- One of two upright walls that carry film rollers under a table.
- Datum: feed roller axis on the wall's inner face; x right, z up, in mm.
- Feed roller: 608 bearing, 22 x 7, flush inside; the shaft passes through.
- Belt rollers at (-65, 2) and (-197, 2), in bushes of 10.
- Nip axle, 7.95 across, at (0, 24.9); drops in from above and lifts by 4.
- Table underside at z 43; M4 screws at x -213 and 10.
- A counter knife (M4 at x -34) and film strips (3 mm pins at x -175 and -85) lie level at z 15.
- M4 cross screws at (-160, 6.8), (-100, 6.8), (-34, -0.5), (-22, -0.5).
- NEMA 17 motor inside at (0, -69.7), its belt to be tightened; belt pull 39 N.
- M5 post screw at (0, -27).
- End guard at x 23: M4 at z -10 and 26.
- 150 a year.

The bearing sets the thickness. Eight millimetres takes its 7 mm and leaves a 1 mm lip round an 18 mm hole. It also leaves 2 mm beside each M4 thread in the edges.

All the roller positions must agree, so the wall is cut from 6061 plate and its seats are bored in the same set-up. No bracket then adds its own error.

The top edge drops to z 15 between x -205 and -17, which makes a level seat for knife and strips. The two ends rise to the table. The nip axle runs in an 8.2 mm slot, open at the top, so it drops in before the table closes it. Below the feed roller a leg reaches down to carry the motor. Its screw holes are 4.2 mm for M3, which gives 0.6 mm each way to tighten the belt.

The model, in build123d:

```python
"""Front wall. x points right, y up, and z outward from the inner face; the feed roller's axis is at x 585, y 860."""

import math
from build123d import *

SEAT_608 = 21.98


def square(side, about=(0, 0)):
    return [(about[0] + a * side / 2, about[1] + b * side / 2) for a in (-1, 1) for b in (-1, 1)]


TABLE_Z, TABLE_T = 908, 5
UNDER_TABLE = TABLE_Z - TABLE_T
FILM_Z = 875
WALL_Y, WALL_T, WALL_X = (170, 324), 8, (362, 608)  # inner faces
WALL_SCREW_X = (372, 595)
STRIP_PIN_X = (410, 500)
WALL_SCREWS = [(x, y) for x in WALL_SCREW_X for y in (WALL_Y[0] - WALL_T / 2, WALL_Y[1] + WALL_T / 2)]
FEED_ROLLER, NIP_ROLLER, BELT_ROLLERS = (585, 860), (585, 884.9), [(520, 862), (388, 862)]
BELT_FLOOR = 20
STRIP_Z = BELT_ROLLERS[0][1] + BELT_FLOOR / 2 + 3
FILM_BED_Z, FILM_GUIDE = STRIP_Z - 13.2, (545.5, 568.5, 854.5, 874.3)
FILM_BED_SCREWS, FILM_GUIDE_SCREWS = [(x, FILM_BED_Z + 5) for x in (425, 485)], [(x, FILM_GUIDE[2] + 5) for x in (551, 563)]
BELT_SPAN = 69.7
FILM_MOTOR = (FEED_ROLLER[0], FEED_ROLLER[1] - BELT_SPAN)
COVER_POST = (FEED_ROLLER[0], 833)
NIP_GUARD_SCREWS = [(y, z) for _, y in WALL_SCREWS[:2] for z in (850, 886)]
COUNTER_SCREW_X = 551
CUT = Mode.SUBTRACT
LOW, HIGH = (Align.CENTER, Align.CENTER, Align.MIN), (Align.CENTER, Align.CENTER, Align.MAX)
CLEAR = {3: 3.4, 4: 4.5, 5: 5.5, 6: 6.6, 8: 9}


def outline(points, r=0):
    """A polygon with rounded corners: radius r, or a point's third number."""
    with BuildSketch() as sketch:
        Polygon(*[p[:2] for p in points], align=None)
        for x, y, *own in points:
            if radius := own[0] if own else r:
                fillet(sketch.vertices().sort_by_distance((x, y, 0))[0], radius)
    return sketch.sketch


def slot(a, b, width):
    with BuildSketch() as sketch:
        with Locations(((a[0] + b[0]) / 2, (a[1] + b[1]) / 2)):
            SlotCenterToCenter(math.dist(a, b), width, rotation=math.degrees(math.atan2(b[1] - a[1], b[0] - a[0])))
    return sketch.sketch


def turned(*corners):
    """Half section of a round piece about z: (diameter, z) or (diameter, z, chamfer) all the way round."""
    points = [Vector(c[0] / 2, c[1]) for c in corners]
    edge = []
    for k, (p, c) in enumerate(zip(points, corners)):
        edge += [p + (q - p).normalized() * c[2] for q in (points[k - 1], points[(k + 1) % len(points)])] if len(c) > 2 else [p]
    return Plane.XZ * outline([(p.X, p.Y) for p in edge])


def facing(y, x=0):
    """A level plane that faces down, at height y: its coordinates are x and z."""
    return Plane((x, y, 0), x_dir=(1, 0, 0), z_dir=(0, -1, 0))


def beside(x):
    """A plane that faces right, at x: its coordinates are y and z."""
    return Plane.YZ.offset(x)


def holes(points, d, on=Plane.XY, depth=None):
    """Holes from the plane on, against its normal (along it, if depth is negative), or right through."""
    with Locations(*[on.location * Pos(*p) for p in points]):
        if depth is None:
            Hole(d / 2)
        else:
            Cylinder(d / 2, abs(depth), align=HIGH if depth > 0 else LOW, mode=CUT)


def blind(points, d, on, depth):
    """Tapped holes of a depth as in holes(), with the core drill's run-out and point below them."""
    core = d - {3: 0.5, 4: 0.7, 5: 0.8, 6: 1, 8: 1.25, 10: 1.5, 12: 1.75}[d]
    deep = abs(depth) + 3 * (d - core)
    tool = turned((0, 0), (d, 0), (d, -abs(depth)), (core, -abs(depth)), (core, -deep), (0, -deep - 0.3 * core))
    for p in points:
        place = on.location * Pos(*p) * Rot(180 * (depth < 0), 0, 0)
        revolve(place * tool, Axis(place), mode=CUT)


def drilled(points, d, on, depth):
    """Blind holes that end in the drill's point."""
    for p in points:
        place = on.location * Pos(*p) * Rot(180 * (depth < 0), 0, 0)
        revolve(place * turned((0, 0), (d, 0), (d, -abs(depth)), (0, -abs(depth) - 0.3 * d)), Axis(place), mode=CUT)


def film_wall(edge):
    """One of the two walls that hang under the table and carry the film rollers; z = 0 is its inner face."""
    left, right = WALL_X
    top = [(right, UNDER_TABLE, 0), (568, UNDER_TABLE, 0), (568, FILM_Z), (left + 18, FILM_Z), (left + 18, UNDER_TABLE, 0), (left, UNDER_TABLE, 0)]
    with BuildPart() as part:
        extrude(outline([*top, (left, 848), *edge], 5.5), amount=WALL_T)
        holes(BELT_ROLLERS, 10)
        extrude(slot((NIP_ROLLER[0], NIP_ROLLER[1] - 1), (NIP_ROLLER[0], TABLE_Z), 8.2), amount=WALL_T, mode=CUT)
        holes([FEED_ROLLER], 18)
        holes([FEED_ROLLER], SEAT_608, depth=-7)
        blind([(x, WALL_T / 2) for x in WALL_SCREW_X], 4, facing(UNDER_TABLE), -9)
        blind([(COUNTER_SCREW_X, WALL_T / 2)], 4, facing(FILM_Z), -8)
        blind([(z, WALL_T / 2) for _, z in NIP_GUARD_SCREWS[:2]], 4, beside(right), 7)
        drilled([(x, WALL_T / 2) for x in STRIP_PIN_X], 3, facing(FILM_Z), -8)
        holes([*FILM_BED_SCREWS, *FILM_GUIDE_SCREWS], CLEAR[4])
    return part.part


with BuildPart() as part:
    add(film_wall([(563, 848), (563, FILM_MOTOR[1] - 23), (WALL_X[1], FILM_MOTOR[1] - 23)]))
    holes([FILM_MOTOR], 23.5)  # NEMA 17, with 0.6 of play each way to tighten the belt
    holes(square(31, FILM_MOTOR), 4.2)
    holes([COVER_POST], CLEAR[5])

result = part.part
```
